In a glue valve, a thin pin shuts the passage. The tappet carries that pin and hangs, with some free travel, on a stem driven by an air cylinder.

Datum: axis of a 2 mm cross pin pressed into the tappet, valve shut; z up, in mm.

- Stem: 5 diameter, entering from above, end at z −6, collar at z 5.5. The tappet must be able to rise 2.5 toward the collar. With the valve pin out, the spring pushes it 3 down from its shut place, until the cross pin stops it.
- Spring: 4.7 outside, between the stem's end and the tappet, 17.5 long when shut; pushes 14 N.
- Valve pin: 2 diameter, top at z −25.3. It is replaced by hand, pushed in blind from below, and held by an M3 thumb screw from the side at z −29.5.
- A fixed shelf lies at z −37.
- The cross pin may pull up with 53 N.
- 300 a year; glue vapour and drips.

Everything lies on one axis, so I make it from 8 mm bright bar of stainless 303, which resists the glue and machines freely. The outside stays as drawn; the work is drilling from both ends.

From above, a 5.1 mm bore, 26.5 deep, guides the stem and houses the spring. Its floor at z −23.5 gives the spring its 17.5 mm. Only 1.4 mm lie between this floor and the tip of the pin's hole, and a twist drill's point, 1.5 mm long, would break through; so the twist drill stops 2 mm short, and a flat-ended one finishes the floor. The wall is 1.45 mm, ample for 53 N. The top ends at z 3, which leaves the 2.5 mm to the collar.

From below, a reamed 2.05 mm hole takes the valve pin. A 1 mm lead-in at its mouth finds the pin when it is pushed up blind. The M3 thread crosses this hole 3 mm above the lower end.

The cross hole is 1.98, so the 2 mm pin presses in. With the valve shut, the lower end stands 4.5 mm above the shelf. With the valve pin out it sinks by 3 mm, and still clears the shelf by 1.5 mm.

The model, in CadQuery:

```python
"""Tappet. Heights here are the brief's z plus 60.5: the cross pin's axis lies at CROSS_Z."""

import math
import cadquery as cq

CLOSE_FIT = 0.05
LEAD_IN = 1
PIN_D = 2
STEM_D = 8
STEM_LOW = 28
STEM_SUNK = 7
TAPPET_TOP = 63.5
THUMB_Z = 31
SHANK_D = 5
SHANK_PLAY = 0.1
CROSS_PIN = 2
CROSS_Z = 60.5
SPRING_SEAT = 37
POINT = 0.5 / math.tan(math.radians(59))  # a twist drill's point, in diameters


def turned(profile):
    """Revolves a profile of (radius, height) about the z axis."""
    return cq.Workplane("XZ").polyline(profile).close().revolve(360, (0, 0), (0, 1))


def cross_hole(d, z):
    return cq.Workplane("YZ", origin=(0, 0, z)).circle(d / 2).extrude(STEM_D, both=True)


def make_tappet():
    """It floats on its stem, and so follows the pin."""
    r, seat = STEM_D / 2, (PIN_D + CLOSE_FIT) / 2
    sunk = STEM_LOW + STEM_SUNK
    tappet = turned([(0, STEM_LOW + seat + LEAD_IN), (seat + LEAD_IN, STEM_LOW), (r - 0.5, STEM_LOW), (r, STEM_LOW + 0.5), (r, TAPPET_TOP), (0, TAPPET_TOP)])
    stem_hole = turned([(0, STEM_LOW), (seat, STEM_LOW), (seat, sunk), (0, sunk + POINT * 2 * seat)])
    shank_bore = (
        cq.Workplane("XY", origin=(0, 0, SPRING_SEAT))
        .circle((SHANK_D + SHANK_PLAY) / 2)
        .extrude(TAPPET_TOP - SPRING_SEAT)
    )
    return (
        tappet.cut(stem_hole)
        .cut(cross_hole(3, THUMB_Z))
        .cut(shank_bore)
        .cut(cross_hole(CROSS_PIN - 0.02, CROSS_Z))
    )


result = make_tappet()
```
